On the hanger of a welding gun, a bracket of square steel tube carries a short post. The post is an M8 × 30 socket screw standing upright in an 8.5 mm hole, with a locking nut inside the tube. This part goes round the screw and holds its head 15 mm off the bracket, so that the nut can be drawn tight.

The bracket's face is 30 mm wide, with the hole in its middle, and its wall is 3 mm thick. The screw's head is 13 mm across. The part carries the screw's clamping force; allow 6 kN. It is touched by hands and gets wet. One for each gun, 150 a year.

This is a sleeve in compression, so its length comes from the post and only its wall is free. I turn it from 20 mm bar of aluminium 6061-T6, which needs no coating in the wet.

It is 15 mm long, with an 8.5 mm bore for the M8 screw. The outside is 18 mm: wider than the 13 mm head, so the head bears fully on it, and well inside the 30 mm bracket. Under the head about 76 mm² carry the clamping, which is 6,000 / 76 = 79 MPa, far below the alloy's yield. Both outer edges have 1 mm chamfers, for the hands, and the two ends are alike.

The part in CadQuery (millimetres):

```python
"""Post spacer."""

import cadquery as cq

EDGE = 0.5
CLEAR = {4: 4.5, 6: 6.6, 8: 8.5, 10: 10.5}  # clearance holes
POST_D = 18
POST_L = 15

bore = CLEAR[8]
d = POST_D
length = POST_L
edge = 2 * EDGE

bush = (
    cq.Workplane("XY")
    .circle(d / 2)
    .extrude(length)
    .edges("%CIRCLE")
    .chamfer(edge)
    .faces(">Z")
    .workplane(origin=(0, 0, length))
    .hole(bore)
)

result = bush
```
